A pull on a servo motor's cable must not reach the wires inside, so this piece grips the 6.5 mm jacket within the cable gland as the gland's nut is tightened, and the same movement has to press a 9.1 mm rubber sleeve behind it. Taking the sleeve's outer face as zero with the nut tight, the nut's inside is 9.17 mm wide up to 0.4 mm and then narrows at 20 degrees to the axis, down to a 7.2 mm mouth. It works at about 90 °C, and 120,000 are needed a year.

A ring that closes under the nut's cone grips all round and needs no screw of its own. It is moulded in PA6 V0, tough enough to bend without cracking.

The ring is 9 mm across and 2.8 mm long, with a flat wide end that pushes the sleeve. Its outer end has the nut's 20 degree cone, but 0.25 mm larger in radius, so tightening must close it by that much. The gripping edge is 6.55 mm when open, so the cable slides through. Closed, it sinks about 0.2 mm into the jacket. Behind the edge the bore widens to 6.9 mm. Closed, that becomes 6.4 mm, so it presses on the jacket too, but only 0.05 to 0.1 mm deep, and the edge bites deepest.

Closing by 0.25 mm takes 1.57 mm from the circumference, and a pull on the cable then draws the claw further into the cone. A slit of 1.8 mm would only just allow the closing: the 0.23 mm left would let a pull tighten the claw by less than 0.04 mm in radius before the slit was shut. So the one slit is 2.5 mm wide. It has 0.93 mm left, which gives the pull up to about 0.15 mm in radius to take up.

The model, in build123d:

```python
"""Gland claw. A split cone, drawn open: the nut's cone closes it into the cable's jacket, and a pull draws it a little tighter, until the slit is shut."""

from math import radians, tan
from build123d import *

GLAND_THREAD = 10
GLAND_PITCH = 0.75
NUT_CORE_D = GLAND_THREAD - GLAND_PITCH
CONE_Z = 7.3
CONE_ANGLE = 20
CLAW_Z, CLAW_L, CLAW_D, CLAW_BORE, CLAW_SLIT, CLAW_CLOSE = 6.9, 2.8, 9, (6.55, 6.9), 2.5, 0.25


def slope(length, angle):
    return length * tan(radians(angle))


def half_section(points):
    """Half of a round piece's section, from (radius, z) corners."""
    with BuildSketch(Plane.XZ) as section:
        with BuildLine():
            Polyline(points, close=True)
        make_face()
    return section.sketch


CONE_R = NUT_CORE_D / 2 - 0.04

grip, bore, rim = CLAW_BORE[0] / 2, CLAW_BORE[1] / 2, CLAW_D / 2
tip = CONE_R + CLAW_CLOSE - slope(CLAW_Z + CLAW_L - CONE_Z, CONE_ANGLE)
cone = (rim - tip) / tan(radians(CONE_ANGLE))
with BuildPart() as claw:
    revolve(half_section([(bore, 0), (rim, 0), (rim, CLAW_L - cone), (tip, CLAW_L), (grip, CLAW_L), (grip, CLAW_L - 0.5), (bore - 0.05, CLAW_L - 1.1)]), Axis.Z)
    Box(CLAW_D, CLAW_SLIT, CLAW_L, align=(Align.MIN, Align.CENTER, Align.MIN), mode=Mode.SUBTRACT)

result = claw.part
```
